The head of a spigot's turning plug is hollow and open at the top. It needs a lid that keeps dirt out and leaves a smooth surface under the fingers. The head's top face is the datum.

- Head: polypropylene, 23.8 mm outside, with a straight 19 mm bore for the first 3 mm down. Below that the hollow is free.
- The joint is permanent, and uses no adhesive and no metal.
- It carries no liquid pressure, only the push of a finger.
- It goes through steam at 121 °C with the plug, and meets detergent, ethanol and bleach.
- 20,000 a year are needed.

A permanent joint without glue or metal, on a polypropylene head, points to a weld, so the button is polypropylene too and goes on by ultrasound.

A skirt 3 mm deep and 1.3 mm thick enters the bore. Its lower half is 19 mm across with a lead-in, and centres the button. The upper half is moulded 0.25 mm larger on the diameter; that step is the shear joint, which melts as the button is driven home. Once welded, the skirt is 19 mm across all the way up.

The flange covers the head to its full 23.8 mm, so the joint is hidden. It is 1.2 mm thick at the edge and domed by 0.6 mm, and the rim is rounded by 0.8 mm for the fingers. Thin walls throughout keep sink marks shallow, but don't rule them out: at its root the skirt is about as thick as the flange above it, so a faint ring may show on top. The injection mould parts at the flange's edge, where the gate also sits.

The model, in CadQuery:

```python
"""Plug button. Closes the head of the plug. Drawn as welded: the mould adds 0.25 mm to the diameter of the skirt's upper half for the shear joint."""

from math import radians, sqrt, tan
import cadquery as cq

DRAFT = 1  # degrees
HEAD_D = 23.8
PLUG_WALL = 2.4
BUTTON_T, BUTTON_DOME = 1.2, 0.6
BUTTON_SKIRT = 3
BUTTON_WALL = 1.3
HEAD_BORE = HEAD_D - 2 * PLUG_WALL


def lean(length, angle=DRAFT):
    return length * tan(radians(angle))


skirt_r = HEAD_BORE / 2
head_r = HEAD_D / 2
dome_r = (head_r**2 + BUTTON_DOME**2) / (2 * BUTTON_DOME)
dome_mid_z = BUTTON_T + BUTTON_DOME - dome_r + sqrt(dome_r**2 - (head_r / 2) ** 2)

button = (
    cq.Workplane("XZ")
    .moveTo(0, BUTTON_DOME / 2)
    .lineTo(skirt_r - BUTTON_WALL - lean(BUTTON_SKIRT), 0)
    .lineTo(skirt_r - BUTTON_WALL, -BUTTON_SKIRT)
    .lineTo(skirt_r - 0.3, -BUTTON_SKIRT)
    .lineTo(skirt_r, 0.5 - BUTTON_SKIRT)
    .lineTo(skirt_r, 0)
    .lineTo(head_r, 0)
    .lineTo(head_r, BUTTON_T)
    .threePointArc((head_r / 2, dome_mid_z), (0, BUTTON_T + BUTTON_DOME))
    .close()
    .revolve(360, (0, 0, 0), (0, 1, 0))
)

# round the rim of the dome
result = (
    button.edges("%CIRCLE")
    .filter(lambda e: abs(e.Center().z - BUTTON_T) < 0.01)
    .fillet(0.8)
)
```
